Rear housing of a toy drone's tilting camera. Datum: the tilt axis; front is -y, z up.

- Camera module: board 25 x 23 x 1 mm, standing at y = 2 to 3, centred at z = -16.7. Parts behind it, 14 mm wide, reach y = 4.5. Its corners are cut away 4.9 x 3.9 mm for the screws. It gives off up to 1 W.
- Front cover: 30 x 26 mm, meets this piece at y = -5.6; its inner face is at y = -9.4. Four 1.4 x 5 mm screws on an 18.8 mm square pull it on.
- Hanger: two cheeks 17 mm apart, squeezed by an M2.5 bolt on the axis. Their stops act 3.7 mm below it.
- A lead with a 5.5 x 3 mm plug leaves at the back.
- Nothing lower than z = -33, for ground clearance.
- Light, and fit for half-metre drops. 100,000 a year.

The piece is a box 30 x 26 mm and 12.6 mm deep, with 0.9 mm walls, injection moulded in ABS. Its flat top lies 3.7 mm below the tilt axis and meets the hanger's stops. Its bottom is at z = -29.7.

On top stands a knuckle 17 mm wide and 7 mm across, with a 2.7 mm bore for the bolt. A pocket in its middle avoids a thick lump that would sink, while its ends stay solid where the cheeks squeeze.

Four bosses rise past the rim to the cover's inner face, so the screws pull against plastic and don't bend the cover. Short ribs tie them to the walls above and below. They pass through the board's cut corners. Two ribs on the back wall support the board at y = 3, outside the parts behind it.

The back has three slots of 12 x 1.2 mm for heat, and a window of 6.2 x 3.6 mm that lets the lead's plug straight through.

The part in CadQuery (millimetres):

```python
"""Camera case."""

import math
import cadquery as cq

WALL = 0.9
DRAFT = 0.6
WALL_ROUND = WALL / 2
SMALL_PILOT = 1.1
SMALL_BOSS = 3.2
RIB = 0.9
PIVOT_DROP = 3.7
KNUCKLE_D = 7
KNUCKLE_L = 17
KNUCKLE_POCKET = 7.4
PIVOT_HOLE = 2.7
CASE_W, CASE_H, CASE_REAR, CASE_FRONT, CASE_CORNER = 30, 26, 7, -5.6, 1.5  # from the pivot
CASE_WALL, FACE_WALL, LEAD_HOLE, LEAD_Z = 0.9, 1.1, (6.2, 3.6), 6  # the lead's plug, 5.5 by 3, passes straight through its window
CASE_Z = -PIVOT_DROP - CASE_H / 2
FACE_Y = -10.5
STUD_PITCH = 18.8
MODULE_BOARD = (25, 1, 23)
MODULE_Y = 2
QUARTERS = [(1, -1), (1, 1), (-1, 1), (-1, -1)]
STUDS = [(i * STUD_PITCH / 2, CASE_Z + j * STUD_PITCH / 2) for i, j in QUARTERS]


def slope(degrees):
    return math.tan(math.radians(degrees))


def blade(x0, x1, z0, z1, y0, y1, draft=DRAFT):
    """A rib or a blade of the tool, to size at y0 and wider by its draft toward y1."""
    spread = 2 * (y1 - y0) * slope(draft)
    return (
        cq.Workplane("XZ", origin=((x0 + x1) / 2, y1, (z0 + z1) / 2))
        .rect(x1 - x0 + spread, z1 - z0 + spread)
        .extrude(y1 - y0, taper=draft)
    )


def case_box(width, height, corner, y0, y1, draft=DRAFT):
    """A rounded box on the lens's axis, to size at y0 and narrower by its draft toward y1."""
    outline = cq.Sketch().rect(height, width).vertices().fillet(corner)
    return cq.Workplane("ZX", origin=(0, y0, CASE_Z)).placeSketch(outline).extrude(y1 - y0, taper=draft)


def case_peg(d, x, z, y0, y1, draft=DRAFT):
    """A round boss or core pin, d across at y0 and wider by its draft toward y1."""
    height = abs(y1 - y0)
    return cq.Solid.makeCone(d / 2, d / 2 + height * slope(draft), height, cq.Vector(x, y0, z), cq.Vector(0, y1 - y0, 0))


floor = CASE_REAR - CASE_WALL
room = (
    case_box(CASE_W - 2 * CASE_WALL, CASE_H - 2 * CASE_WALL, CASE_CORNER - CASE_WALL, CASE_FRONT, floor)
    .faces(">Y")
    .edges()
    .fillet(WALL_ROUND)
)

knuckle = (
    cq.Workplane("YZ")
    .circle(KNUCKLE_D / 2)
    .extrude(KNUCKLE_L / 2, both=True)
    .union(
        cq.Workplane("YZ")
        .center(0, -(PIVOT_DROP + 0.5) / 2)
        .rect(KNUCKLE_D - 2, PIVOT_DROP + 0.5)
        .extrude(KNUCKLE_L / 2, both=True)
    )
)

case = (
    case_box(CASE_W, CASE_H, CASE_CORNER, CASE_FRONT, CASE_REAR)
    .union(knuckle)
    .cut(blade(-KNUCKLE_POCKET / 2, KNUCKLE_POCKET / 2, -PIVOT_DROP + 0.1, KNUCKLE_D / 2 - 1.4, -1.4, KNUCKLE_D))
    .cut(cq.Workplane("YZ").circle(PIVOT_HOLE / 2).extrude(KNUCKLE_L, both=True))
    .cut(room)
)

for x, z in STUDS:
    case = case.union(case_peg(SMALL_BOSS - 0.2, x, z, FACE_Y + FACE_WALL, floor + 0.2))
case = case.faces("<Y").edges().chamfer(0.3)
for x, z in STUDS:
    case = case.union(blade(x - RIB / 2, x + RIB / 2, *sorted((z, z + math.copysign(2.8, z - CASE_Z))), CASE_FRONT + 0.3, floor + 0.2))
for x, z in STUDS:
    case = case.cut(case_peg(SMALL_PILOT, x, z, FACE_Y + 7, FACE_Y, 0.2))

for x in (-10, 10):
    case = case.union(blade(x - RIB / 2, x + RIB / 2, CASE_Z - 6, CASE_Z + 6, MODULE_Y + MODULE_BOARD[1], floor + 0.2))
for z in (1.5, 4.5, 7.5):
    case = case.cut(blade(-6, 6, CASE_Z - z - 0.6, CASE_Z - z + 0.6, floor - 0.5, CASE_REAR + 1))
case = case.cut(
    blade(
        -LEAD_HOLE[0] / 2,
        LEAD_HOLE[0] / 2,
        CASE_Z + LEAD_Z - LEAD_HOLE[1] / 2,
        CASE_Z + LEAD_Z + LEAD_HOLE[1] / 2,
        floor - 0.5,
        CASE_REAR + 1,
    )
)

result = case
```
